In a rack fibre frame, a panel of sockets spans the case. At each end this part ties it to the side wall. Two per frame make 6,000 a year.

Datum: the corner between the wall's inner face and the panel's rear face, at screw height.
- Wall, 1 mm thick: two countersunk M3 x 5 screws from outside, 8.5 and 28.5 mm behind the corner. Their 90 degree heads are 5.5 mm across and deeper than the wall, so each cone stands 0.25 mm through, 3.5 mm wide at the wall's inner face.
- Panel, 1.5 mm thick: one M3 x 5 pan screw from the front, 9.5 mm from the wall.
- Load: 40 N rearward at the panel screw.
- A boss on the wall begins 33.5 mm behind the corner. Sockets begin 25 mm from the wall.
- Dry indoor use.

An angle with three threads is enough. At 6,000 a year a progressive die pays, so it is pierced, collared, tapped and folded from 1.5 mm steel DC01, then tumbled and powder coated with its threads masked.

The foot reaches 16 mm along the panel and the leg 32.5 mm along the wall, short of the boss. Both are 16 mm high. Under 40 N the foot bends at the leg's face by 40 × 8 / 6 = 53 MPa, well within mild steel.

Drawn collars make each tapped hole 2.8 mm long. The two in the leg have mouths countersunk to 3.9 mm, which leaves 2.35 mm of thread. Without these mouths, the screw cones would seat on the bracket and leave the thin wall loose.

All holes lie at half height, so the same piece turned over serves the other side. A 3 mm hole between the wall screws takes the die's pilot.

The model, in OpenSCAD:

```openscad
// Panel bracket. About its heel: the leg lies on the side wall, the foot behind the panel. Its three threads are in drawn collars.

$fn = 96;
eps = 0.01;

T = 1;
BRACKET_T = 1.5;
PANEL_T = 1.5;
CORNER = 3;
WIDTH = 430;
SIDE = WIDTH / 2;
M3 = 3;
SUNK_MOUTH = 3.9;
PANEL_Y = 91;
PANEL_SCREW_X = 204.5;
BRACKET_SCREWS = [101, 121];
BRACKET_H = 16;
BRACKET_LEG = 32.5;
BRACKET_FOOT = 16;
BRACKET_COLLAR = 1.3;
PILOT_HOLE = 3;
BRACKET_Y = PANEL_Y + PANEL_T;
LEG_HOLES = [for (y = BRACKET_SCREWS) y - BRACKET_Y];
FOOT_HOLE = SIDE - T - PANEL_SCREW_X;

collar = (M3 + BRACKET_T) / 2;
through = BRACKET_T + BRACKET_COLLAR;

// Both bends of the heel share one centre.
function bend(r, angles) =
    [for (a = angles) [-2 * BRACKET_T + r * cos(a), 2 * BRACKET_T + r * sin(a)]];

module profile() {
    step = 360 / $fn;
    polygon(concat(
        [[-BRACKET_FOOT, 0]],
        bend(2 * BRACKET_T, [270 : step : 360]),
        [[0, BRACKET_LEG], [-BRACKET_T, BRACKET_LEG]],
        bend(BRACKET_T, [360 : -step : 270]),
        [[-BRACKET_FOOT, BRACKET_T]]
    ));
}

module corner_cutter() {
    linear_extrude(2 * (BRACKET_T + eps), center = true)
        difference() {
            square(CORNER + eps);
            circle(CORNER);
        }
}

module plate() {
    difference() {
        linear_extrude(BRACKET_H, center = true) profile();
        for (side = [0, 1]) mirror([0, 0, side]) {
            translate([CORNER - BRACKET_FOOT, 0, BRACKET_H / 2 - CORNER])
                rotate([90, 0, 0]) rotate(90) corner_cutter();
            translate([0, BRACKET_LEG - CORNER, BRACKET_H / 2 - CORNER])
                rotate([90, 0, 90]) corner_cutter();
        }
    }
}

// Children point from the outer face into the bracket.
module on_leg(y) {
    translate([0, y, 0]) rotate([0, -90, 0]) children();
}

module on_foot() {
    translate([-FOOT_HOLE, 0, 0]) rotate([-90, 0, 0]) children();
}

module drawn_collar() {
    translate([0, 0, BRACKET_T / 2])
        cylinder(r = collar, h = through - BRACKET_T / 2);
}

module hole(d, depth) {
    translate([0, 0, -eps]) cylinder(d = d, h = depth + 2 * eps);
}

module countersink() {
    translate([0, 0, -eps])
        cylinder(r1 = SUNK_MOUTH / 2 + eps, r2 = 0, h = SUNK_MOUTH / 2 + eps);
}

module bracket() {
    difference() {
        union() {
            plate();
            for (y = LEG_HOLES) on_leg(y) drawn_collar();
            on_foot() drawn_collar();
        }
        for (y = LEG_HOLES) on_leg(y) {
            hole(M3, through);
            countersink();
        }
        on_foot() hole(M3, through);
        on_leg((LEG_HOLES[0] + LEG_HOLES[1]) / 2)  // for the die's pilot
            hole(PILOT_HOLE, BRACKET_T);
    }
}

bracket();
```
